A lift's screw and guide rods stand in a sheet column that is open at the back, between a foot block and a head block; close that back against fumes and fingers while the carriage still moves. Take the axis of the screw and the foot block's underside as datum. The two blocks have flush rear faces, from 0 to 22 and from 365 to 383 mm up, each with M4 threads at x = ±18, at heights 11 and 374. Two tongues of the carriage reach out backward between x = 31 and 40 on each side and travel between the blocks. The column's rear edges stand at x = ±41.3. A moving skirt passes 5.5 mm behind the blocks' faces, and the screw heads that it hangs on pass 2.3 mm behind them, on the middle line. The skirt's lower edge always stays at least 13 mm below the tongues, but from 11 mm above that edge the skirt has a notch 10 mm wide for each tongue to pass through. Yearly number: 500.

The tongues have to pass, so the back can't be closed completely. A strip down the middle covers the screw and leaves a slot on each side. At 60 mm wide it ends at x = 30, 1 mm from the tongues. Each slot is then 11.3 mm wide, up to the column's edge at x = 41.3. That still lets in fumes and a slim finger, so the strip alone doesn't keep fingers out. The skirt comes down ahead of the tongues and first meets a finger that is under its edge, but not a slim one that reaches in through its notches: on that one the tongue comes down. As drawn, the back is therefore not closed against fingers. The skirt must hang outside the carriage's shell, to which the tongues are screwed, and clear of those screws' heads; there it needs no notches.

The strip runs the full 383 mm over both blocks and is held by four screws in 4.5 mm holes. Its corners are rounded to 3 mm.

Depth decides the thickness and the screws. Stainless 304 of 1.5 mm plus button heads of 2.2 comes to 3.7, which leaves 1.8 to the skirt. The skirt's own screw heads run down the middle, between the strip's screws, and clear the sheet by 0.8; thicker sheet would soon touch them. The sheet is free for 343 mm between the blocks, and a bend backward along its edge would stiffen it, but would use up that room. So it stays a flat piece, cut by laser.

CAD program (CadQuery, mm):

```python
"""Back strip. The origin lies on the screw's axis, 28 mm below the foot block's underside; y points backward and z up."""

import cadquery as cq

SHEET = 1.5
CLEAR = {3: 3.4, 4: 4.5, 5: 5.5, 6: 6.6}  # ISO 273 clearance holes
SIDES = (-1, 1)
COLUMN_LOW = 52
COLUMN_TOP = 463
END_BACK = 17.5
STRIP_X = 30
STRIP_SCREW_X = 18
FOOT_BLOCK_Z, FOOT_BLOCK_H, HEAD_BLOCK_Z, HEAD_BLOCK_H = 80, 22, 445, 18

END_BLOCKS = ((FOOT_BLOCK_Z, FOOT_BLOCK_H), (HEAD_BLOCK_Z, HEAD_BLOCK_H))
STRIP_SCREWS = [(s * STRIP_SCREW_X, z + h / 2) for z, h in END_BLOCKS for s in SIDES]

strip = (
    cq.Workplane("XZ", origin=(0, END_BACK + SHEET, -COLUMN_LOW))
    .center(0, (FOOT_BLOCK_Z + COLUMN_TOP) / 2)
    .rect(2 * STRIP_X, COLUMN_TOP - FOOT_BLOCK_Z)
    .extrude(SHEET)
    .edges("|Y")
    .fillet(3)
    .faces("<Y")
    .workplane(origin=(0, 0, -COLUMN_LOW))
    .pushPoints(STRIP_SCREWS)
    .hole(CLEAR[4])
)

result = strip
```
